A spray nozzle hangs under a drone's rotor on a 20 mm tube, and this joint lets the tube hang plumb in flight and swing 90° inward for packing. It turns on a 5 mm bolt in a fork with a 12.4 mm gap, between two friction washers, each 1.2 mm thick and 15 mm across, that are pressed together with 790 N. The fork's slot has a flat roof 9 mm above the bolt, and its cheeks reach 11 mm to each side. The tube's top end is 19 mm below the bolt, and 14 mm further down the tube has a 3.2 mm hole for a key screw in its inward side. Tube and nozzle weigh about 0.1 kg and reach 310 mm down. The joint is splashed with spray liquid. The shop makes 800 a year.

The fork's roof can serve as the stop in both positions, so I need no extra pin. The tongue is 18 mm wide and reaches 9 mm above the bolt. Its outward top corner is square and blocks any swing outward. The inward corner has a 9 mm radius and rolls past the roof, until after 90° the tongue's flank lies flat against it.

The tongue is 10 mm thick, which with two washers fills the 12.4 mm gap. The washers' friction then holds the rod in between.

I turn the 25 mm barrel and its bore from 6061-T6 bar, then mill the tongue and anodise the piece. The bore is 20.06 mm and 23 mm deep, for a thin bond line, and an M3 screw in the side keys the tube. The barrel starts 14 mm from the bolt, so it clears the cheeks by 3 mm when folded.

The part in CadQuery (millimetres):

```python
"""Rod knuckle. The tongue's square corner stops it upright, its flank stops it folded."""

import cadquery as cq

LEAD_IN = 0.5
BOND = 0.06
TONGUE_R, TONGUE_T, KNUCKLE_D, KNUCKLE_NECK, KNUCKLE_L, KNUCKLE_SEAT, KNUCKLE_KEY = 9, 10, 25, 14, 42, 19, 33
ROD_D = 20


def half_section(*corners):
    """Corners as (radius, height)."""
    return cq.Workplane("XZ").polyline(corners).close()


bore, outside = (ROD_D + BOND) / 2, KNUCKLE_D / 2
knuckle = half_section(
    (0, -KNUCKLE_SEAT), (bore, -KNUCKLE_SEAT), (bore, LEAD_IN - KNUCKLE_L), (bore + LEAD_IN, -KNUCKLE_L),
    (outside - 1, -KNUCKLE_L), (outside, 1 - KNUCKLE_L), (outside, -KNUCKLE_NECK), (0, -KNUCKLE_NECK),
).revolve(360, (0, 0, 0), (0, 1, 0))

tongue = (
    cq.Workplane("XZ")
    .moveTo(-TONGUE_R, -KNUCKLE_NECK)
    .lineTo(TONGUE_R, -KNUCKLE_NECK)
    .lineTo(TONGUE_R, TONGUE_R)
    .lineTo(0, TONGUE_R)
    .tangentArcPoint((-TONGUE_R, 0), relative=False)
    .close()
    .moveTo(0, 0)
    .circle(5.1 / 2)
    .extrude(TONGUE_T / 2, both=True)
)

key = cq.Workplane("YZ", origin=(0, 0, -KNUCKLE_KEY)).circle(3 / 2).extrude(-KNUCKLE_D)

result = knuckle.union(tongue).cut(key)
```
